- Lower bearing of a small water wheel's shaft, where it passes through the deck between wheel chamber and gears.
- Datum: the floor of a recess in the deck; up is toward the gears.
- Shaft: a 3 mm stainless pin at about 1,500 rpm.
- Seat: a 5.3 mm hole from 0 down to -3.2 mm. The recess above it is 8.8 × 6.4 mm and 0.85 mm deep.
- A pinion's end face runs at +1.15 mm, and the wheel's hub at -3.55 mm. The bearing must keep both off the deck.
- Loads: about 1 N sideways, and 0.2 N of thrust from the pinion, as suction draws the shaft down.
- Always in water, strained to 0.1 mm; no grease.
- 30,000 a year, fitted by hand without tools.

Water is the only lubricant, and a plastic that swells in it would tighten in the seat: nylon, at 2 to 3%, would take up most or all of the body's 0.15 mm of play there. HDPE takes up almost none and slides well on stainless steel at these small loads.

The bore is 3.2 mm, 0.1 mm clear all round. The body is 5.15 mm, so it drops into its seat by hand, and reaches 3.4 mm down, just past the deck, where the hub can touch only the bush.

A flange 7.6 mm across and 1 mm thick stands 0.15 mm proud of the deck and takes the pinion's thrust. Two flats, 6.2 mm apart, lie in the 6.4 mm recess and keep the bush from turning with the pin. The pinion above holds it in, so it needs no press fit, which would squeeze the bore.

The mould parts under the flange, with the gate on the flange's rim, off the running faces.

The model, in OpenSCAD:

```openscad
// Wheel bush. Water-lubricated bearing of the water wheel's pin. Two flats keep it from turning, and the pinion keeps it in; the origin lies under its flange.

$fn = 96;

PIN_BORE = 3.2;

// the water wheel's bearing in the deck; its flange takes the thrust of the suction
WHEEL_BUSH_D = 5.15;
WHEEL_BUSH_L = 3.4;
WHEEL_FLANGE_D = 7.6;
WHEEL_FLANGE_T = 1;
WHEEL_FLATS = 6.2;

r = PIN_BORE / 2;
body = WHEEL_BUSH_D / 2;
end = -WHEEL_BUSH_L;

module bush() {
    intersection() {
        rotate_extrude()
            polygon([
                [r, WHEEL_FLANGE_T],
                [r, end + 0.4],
                [r + 0.25, end],
                [body - 0.3, end],
                [body, end + 0.5],
                [body, 0],
                [WHEEL_FLANGE_D / 2, 0],
                [WHEEL_FLANGE_D / 2, WHEEL_FLANGE_T]
            ]);
        cube([2 * WHEEL_FLANGE_D, WHEEL_FLATS, 4 * WHEEL_BUSH_L], center = true);
    }
}

bush();
```
